- Closes the connector box of a handling arm's base and carries everything that plugs in there. One per arm, 300 a year.
- Datum: centre of the box's upright face, x to the right, y up. The face is about 235 x 122 mm, its opening 198 x 87.
- Box threads: six M5 at x = -107, 0, 107 and y = ±51.5, with a flat gasket between.
- Power connector at x = -76: opening 35 x 65, four M4 screws at ±16, ±41.5 from its centre.
- Signal connector at x = -22: opening 35 x 52, four M4 screws at ±16, ±35.
- Air union, M14 x 1, at (18, 31).
- Inside: four M3 standoffs at (77 ± 14, ±24), a cell strap on two M3 screws at (6, -13) and (52, -13), and an M5 earth stud at (-49, 0).
- The hoods are plugged and pulled by hand. Oil mist outside, IP54.
- With the lid off, no loose nuts should be needed behind it, except on the earth stud.

All the fittings but the welded earth stud screw on from one side or the other, and loose nuts are ruled out for them, so the lid itself has to hold the threads. That sets its thickness. At 5 mm an M4 thread gets about seven turns and the M14 x 1 union five. The same thickness keeps the plate stiff between its six screws when a hood is pulled.

I cut it from S235 sheet by laser, which makes the outline, both connector openings and the 5.5 mm screw holes in one pass. The small threads are then drilled and tapped in a jig.

The outline is 230 x 117 mm with 8 mm corners. It stays inside the box's face and covers the opening by 16 mm at each end and 15 mm above and below, which gives the gasket a full frame. Between the two connector openings 19 mm of plate remains. The plate stays flat, with no folds, because the gasket needs an even face.

The part in CadQuery (millimetres):

```python
"""Connector lid."""

import cadquery as cq

CLEAR = {3: 3.4, 4: 4.5, 5: 5.5, 6: 6.6, 8: 9, 10: 11}


def corners(x, y, at=(0, 0)):
    return [(at[0] + a * x, at[1] + b * y) for a, b in ((1, 1), (-1, 1), (-1, -1), (1, -1))]


def shifted(spots, by):
    return [(x + by[0], y + by[1]) for x, y in spots]


LID, LID_T = (230, 117), 5
LID_SPOTS = [(x, y) for x in (-107, 0, 107) for y in (-51.5, 51.5)]
UNION_THREAD = (14, 1)
# x, cut, spots
POWER = (-76, (35, 65), corners(16, 41.5))  # size 10 B
SIGNAL = (-22, (35, 52), corners(16, 35))  # size 6 B, so that the hoods can't be swapped
UNION_AT = (18, 31)
BOARD_AT = (77, 0)
BOARD_SPOTS = corners(14, 24)
CELLS_AT = (29, -13)
STRAP = (56, 24)

STRAP_EARS = [(side * (STRAP[0] / 2 - 5), 0) for side in (-1, 1)]
STRAP_SPOTS = shifted(STRAP_EARS, CELLS_AT)
LID_THREADS = {"connectors": (4, [spot for x, cut, spots in (POWER, SIGNAL) for spot in shifted(spots, (x, 0))]),
               "board": (3, shifted(BOARD_SPOTS, BOARD_AT)),
               "strap": (3, STRAP_SPOTS),
               "air": (UNION_THREAD[0], [UNION_AT])}

lid = (
    cq.Workplane("XY")
    .box(*LID, LID_T, centered=(True, True, False))
    .edges("|Z").fillet(8)
)

for x, cut, spots in (POWER, SIGNAL):
    window = (
        cq.Workplane("XY", origin=(x, 0, 0))
        .box(*cut, 3 * LID_T)
        .edges("|Z").fillet(3)
    )
    lid = lid.cut(window)

lid = lid.faces(">Z").workplane(origin=(0, 0, LID_T)).pushPoints(LID_SPOTS).hole(CLEAR[5])

# the full thread diameter runs right through the lid
for m, spots in LID_THREADS.values():
    lid = lid.faces(">Z").workplane(origin=(0, 0, LID_T)).pushPoints(spots).hole(m)

result = lid
```
